A scooter's hand column is made of two tubes that meet end to end. This part sits inside them and makes them one.

Both tubes have the same section: 32 mm deep and 28 mm wide outside with 12 mm corners, and 27 × 23 mm inside with 9.5 mm corners. They are used as extruded, so allow for their tolerance. Counted from the joint, the lower tube is straight for 72 mm before it bends, and the upper one for 414 mm.

Someone pushing the handle with 200 N, 0.6 m above the joint, puts 120 N m on it, from any side. The joint must show no gap and must never work loose. It need not come apart again. Nothing passes through the column. Rain can get in. One per scooter, 30,000 a year.

The whole moment crosses the joint through this one piece, so it is thick-walled: 26.6 × 22.6 mm outside with a 13 mm bore. Sideways, its weaker direction, it has about 1,560 mm³, and 120 N m gives 77 MPa. 6061-T6 yields near 240 MPa. The section is constant, so it is sawn from a hollow extrusion.

It reaches 70 mm into each tube, almost all the straight length that the lower one offers; a longer grip lowers the side forces on the tube walls. The 0.4 mm of play takes up the tolerance of both extrusions and leaves room for adhesive only if the tube's inside and the splice's outside each keep within ±0.15 mm. The usual ±0.25 mm or so could add up to 0.5 mm and jam, so the splice is ordered to the closer limit, and the tubes' designer is asked for the same ±0.15 mm on their inside. The ends are chamfered 1 mm to lead in.

Four M3 threads, 14 and 32 mm below the joint, face the rear corners. Screws through the lower tube draw the splice against its wall and fix its height. The upper tube is then bonded on until it meets the lower one, so no gap and no screw shows above the joint.

The screws alone don't hold the lower half well enough. When the handle is pushed to the rear, 120 N m pulls each of the two lower screws with about 2 kN, as much as an M3 screw's preload. Once they slacken, the play lets the handle rock by about 3 mm. So the splice is bonded into the lower tube as well: its lower half is coated before it goes in, and the screws are tightened while the adhesive is wet. What is squeezed out at the joint is wiped off, so that the upper tube still closes. The hardened adhesive fills the play, and the splice bears on the tube's walls over its whole 70 mm: 6 × 120,000 / (22.6 × 70²) gives about 6.5 MPa at the ends, which a structural epoxy carries easily.

The model, in CadQuery:

```python
"""Splice, bonded into both tubes of the column."""

import math
import cadquery as cq

COLUMN, COLUMN_WALL = (32, 28, 12), 2.5  # deep, wide, corner radius
SPLICE_HALF, SPLICE_BORE, JOINT_SCREWS, JOINT_ANGLE = 70, 13, (14, 32), 39
SPLICE_PLAY = 0.4  # across the tubes' inside; that and the splice's outside each keep within 0.15 either way


def joint_seats():
    """The four screws under the joint, on the column's rear corners."""
    (deep, wide, r), a = COLUMN, math.radians(JOINT_ANGLE)
    ways = [cq.Vector(-math.cos(a), side * math.sin(a), 0) for side in (1, -1)]
    return [cq.Plane(cq.Vector(r - deep / 2, math.copysign(wide / 2 - r, way.y), -s) + way * r, (0, 0, 1), way) for s in JOINT_SCREWS for way in ways]


SPLICE = tuple(size - k * (COLUMN_WALL + SPLICE_PLAY / 2) for size, k in zip(COLUMN, (2, 2, 1)))
deep, wide, corner = SPLICE

splice = (
    cq.Workplane("XY")
    .box(deep, wide, 2 * SPLICE_HALF)
    .edges("|Z").fillet(corner)
    .faces("<Z or >Z").edges().chamfer(1)
    .faces(">Z").workplane(origin=(0, 0, 0)).hole(SPLICE_BORE)
)
for seat in joint_seats():
    splice = splice.cut(cq.Workplane(seat).circle(3 / 2).extrude(-11.5))

result = splice
```
